Design the shell of a robot arm's large joint: three per arm, 150 a year. Datum: the joint axis at the open mouth, z inward.

A reducer and motor unit, 110 mm h6, enters by the mouth and rests against a face at z = 36. Eight M4 screws on a 102 mm circle pass through it and need 8 mm of thread. Behind that face the unit is 84 mm across to z = 109, and a 92 mm circuit board follows. A 120 mm cap with a 99.7 mm spigot closes the end at z = 122, with five M3 screws on a 110 mm circle. Both circles have a gap toward the side branch.

The branch leaves square at z = 62 and receives the next link's spigot, 103.9 mm across. On two of the three joints the spigot is 13.7 mm long and its shoulder stands 72 mm from the axis; on the third it has no shoulder, and goes 14 mm in to rest on a ledge 58 mm from the axis. Twelve radial M4 threads lie 7 mm in. Cables pass from board to branch. Worst torque: 202 N m. Outdoors.

A barrel with a side branch and an inner seat is mostly air, so milling it from solid would waste the block, and 150 a year does not pay for a die. I have it sand-cast in A356 round one core and machine only the seats. Paint protects the outside.

The barrel is 120 mm across with a 5 mm wall. The unit sits in a 110 mm H7 bore against a ring 12 mm thick. The ring's 85 mm hole lets the 84 mm motor through. Its M4 threads are blind, so grease cannot creep along them. With 5 kN a screw and friction of 0.15, the eight hold 306 N m, against 202 N m.

At the rear a lip narrows to 100 mm. It gives the cap's screws metal, and the board still passes. The branch is bored to 104 mm for the spigot and to 96 mm behind it, which leaves a ledge and a way for the cables. Twelve countersunk holes pierce its 6 mm skirt.

The part in build123d (millimetres):

```python
"""Large housing."""

from types import SimpleNamespace
from build123d import *

PITCH = {2: 0.4, 2.5: 0.45, 3: 0.5, 4: 0.7, 5: 0.8, 6: 1, 8: 1.25}
CLEAR = {2.5: 2.9, 3: 3.4, 4: 4.5, 5: 5.5, 6: 6.6, 8: 9}
SUNK_HEAD, SUNK = 2.24, 0.3  # ISO 10642: head over thread, and how far it lies under a round surface
LEAD_IN = 0.5
BEARING_6805 = SimpleNamespace(name="6805", bore=25, od=37, width=7, race=28.8)
BEARING_6703 = SimpleNamespace(name="6703", bore=17, od=23, width=4, race=18.8)
BLEND, ZERO_MARK, ZERO_MARK_DEPTH = 3, 2, 0.8  # where a branch meets its barrel; the dimples that face each other at a joint's zero
LARGE = SimpleNamespace(
    name="Large", od=120, length=122, branch_z=62, branch=72, branch_od=116, wall=5, bore=110, lip_bore=100, lip=10,
    spigot=104, skirt=14, ring_screw=4, ring_screws=12, ring_screw_l=16,
    cap_h=10, cap_edge=8, cap_screw=3, cap_screws=5, cap_pcd=110, cap_screw_l=10, cap_seat=4,
    flange_z=5, pilot=3, dowel=4, dowel_l=12, dowel_angle=120, recess_d=56, recess=6, screw=4, screws=8, inner_pcd=77, inner_start=7.5, inner_screw_l=30, inner_sink=5, outer_pcd=102, outer_screw_l=30,
    spline_od=85, spline_z=14, race_d=88, race_z=28, flex_d=61, flex_z=31, seat_z=36, seat_t=12,
    bearing=BEARING_6805, shaft_bore=20, wave_d=26, wave_z=(7, 16), collar_d=32, seal_d=42, rotor_d=30, tail_d=24, hub_flats=28, lead_hole=13,
    stator_d=76, air_gap_d=46, stator_z=(37, 68), case_d=84, wall_z=(72, 81), brake_d=80, brake_z=95, reader_z=109,
    tube_bearing=BEARING_6703, tube_d=17, tube_bore=14, stack_screw=3, stack_pcd=68, brake_screw_l=30, brake_sink=4, board_screw_l=12,
    spacer=4, board_d=92, board_hole=18, board_flat=37, board_notch=39, socket_r=26, socket_aside=14, phase=(2, 3.5), notch=16, core=2.8, lane=46, plug_z=3, plug_gap=19, plug_pitch=5, bus_aside=11,
    tube_od=90, tube_wall=2.5, tube_seat=86, pin_angle=180, collar_t=6, collar_in=18)
ON, UNDER = (Align.CENTER, Align.CENTER, Align.MIN), (Align.CENTER, Align.CENTER, Align.MAX)
FLIP = Rot(180, 0, 0)


def figure(corners, plane=Plane.XY):
    """A closed outline. A third number rounds that corner, or chamfers it if it is negative."""
    with BuildSketch(plane) as sketch:
        Polygon(*[c[:2] for c in corners], align=None)
        for x, y, size in (c for c in corners if len(c) == 3 and c[2]):
            corner = sketch.vertices().sort_by_distance((x, y, 0))[0]
            fillet(corner, size) if size > 0 else chamfer(corner, -size)
    return sketch.sketch


def half_section(corners):
    """(diameter, z) corners of a round piece, as a sketch to revolve about Z."""
    return figure([(c[0] / 2, *c[1:]) for c in corners], Plane.XZ)


def drilled(diameter, depth):
    Cylinder(diameter / 2, depth, align=UNDER, mode=Mode.SUBTRACT)


def tapped(size, depth):
    """A blind thread, with the tap drill's hole two pitches deeper."""
    drilled(size, depth)
    drilled(size - PITCH[size], depth + 2 * PITCH[size])


def countersink(size):
    return round(SUNK_HEAD * size + 2 * SUNK, 1)


def countersunk(size, depth):
    with Locations((0, 0, 0.5)):
        CounterSinkHole(CLEAR[size] / 2, countersink(size) / 2 + 0.5, depth + 0.5, 90)


def bolt_circle(pcd, count, z=0, start=0):
    return [Rot(0, 0, start + 360 * i / count) * Pos(pcd / 2, 0, z) for i in range(count)]


def radial(diameter, count, z):
    """Places round a cylinder, each with its z pointing outward."""
    return [at * Rot(0, 90, 0) for at in bolt_circle(diameter, count, z, 180 / count)]


def facing(origin, z_dir, x_dir=None):
    return Plane(origin, x_dir=x_dir, z_dir=z_dir).location


def ring(od, bore, z0, z1, edge=0):
    with BuildPart() as part:
        revolve(half_section([(bore, z0, -edge), (od, z0, -edge), (od, z1, -edge), (bore, z1, -edge)]), Axis.Z)
    return part.part


def branch_end(z, reach):
    """The mouth of a housing's branch; its z points outward."""
    return facing((reach, 0, z), (1, 0, 0), (0, 0, 1))


def ring_seats(j, od, mouth):
    """Where a ring of radial screws enters a skirt whose mouth looks along +z of that place."""
    return [mouth * at for at in radial(od, j.ring_screws, -j.skirt / 2)]


def zero_marks(j, od, mouth):
    return [mouth * Rot(0, 0, -360 / j.ring_screws) * at for at in radial(od, 2, -j.skirt / 2)]


def skirt(j, od, mouth):
    """Bores the socket for an output flange or collar, with its ring of countersunk holes and its zero marks."""
    revolve(mouth * half_section([(0, 0), (0, -j.skirt), (j.spigot, -j.skirt), (j.spigot, -LEAD_IN), (j.spigot + 2 * LEAD_IN, 0)]), Axis(mouth.position, Plane(mouth).z_dir), mode=Mode.SUBTRACT)
    with Locations(*ring_seats(j, od, mouth)):
        countersunk(j.ring_screw, (od - j.spigot) / 2 + 1)
    with Locations(*zero_marks(j, od, mouth)):
        drilled(ZERO_MARK, ZERO_MARK_DEPTH)


def tee(j):
    """Outer body of a housing: a barrel with one branch, blended into it."""
    with BuildPart() as part:
        with Locations((0, 0, -BLEND)):
            Cylinder(j.od / 2, j.length + 2 * BLEND, rotation=(0, 0, 180), align=ON)
        with Locations(branch_end(j.branch_z, j.branch)):
            Cylinder(j.branch_od / 2, j.branch, align=UNDER)
        fillet(part.edges().filter_by(GeomType.BSPLINE), BLEND)
        Cylinder(j.od, j.length, align=ON, mode=Mode.INTERSECT)
    return part.part


def housing_core(j, stock=0):
    """The room inside a joint housing as it is cast, with so much stock left in the bores."""
    room, mouth, throat = j.od - 2 * j.wall, j.spigot - 2 * stock, j.spigot - 8
    bore, lip, flare = j.bore - 2 * stock, j.lip_bore - 2 * stock, 0 if stock else 2 * LEAD_IN
    way, front, back = j.case_d + 1 - 2 * stock, j.seat_z - stock, j.seat_z + j.seat_t
    with BuildPart() as part:
        revolve(half_section([(0, 0), (bore + flare, 0), (bore, LEAD_IN), (bore, front, stock), (way, front), (way, back), (room, back, 2), (room, j.length - j.lip - 3, 4), (lip, j.length - j.lip + 6 * stock / (room - j.lip_bore)),
                              (lip, j.length - LEAD_IN), (lip + flare, j.length), (0, j.length)]), Axis.Z)
        with Locations(branch_end(j.branch_z, j.branch)):
            Cylinder(throat / 2, j.branch, align=UNDER)
            Cylinder(mouth / 2, j.skirt - stock, align=UNDER)
        add(ring(j.bore, way, front, back), mode=Mode.SUBTRACT)
    return part.part


j = LARGE

with BuildPart() as part:
    add(tee(j))
    add(housing_core(j), mode=Mode.SUBTRACT)
    with Locations(*bolt_circle(j.outer_pcd, j.screws, j.seat_z, 180 / j.screws)), Locations(FLIP):
        tapped(j.screw, j.outer_screw_l - (j.seat_z - j.spline_z) + 1)
    with Locations(*bolt_circle(j.cap_pcd, j.cap_screws, j.length, 180 / j.cap_screws)):
        tapped(j.cap_screw, j.cap_screw_l - j.cap_seat + 1)
    skirt(j, j.branch_od, branch_end(j.branch_z, j.branch))
    with Locations(*zero_marks(j, j.od, Pos(0, 0, j.skirt))):
        drilled(ZERO_MARK, ZERO_MARK_DEPTH)

result = part.part
```
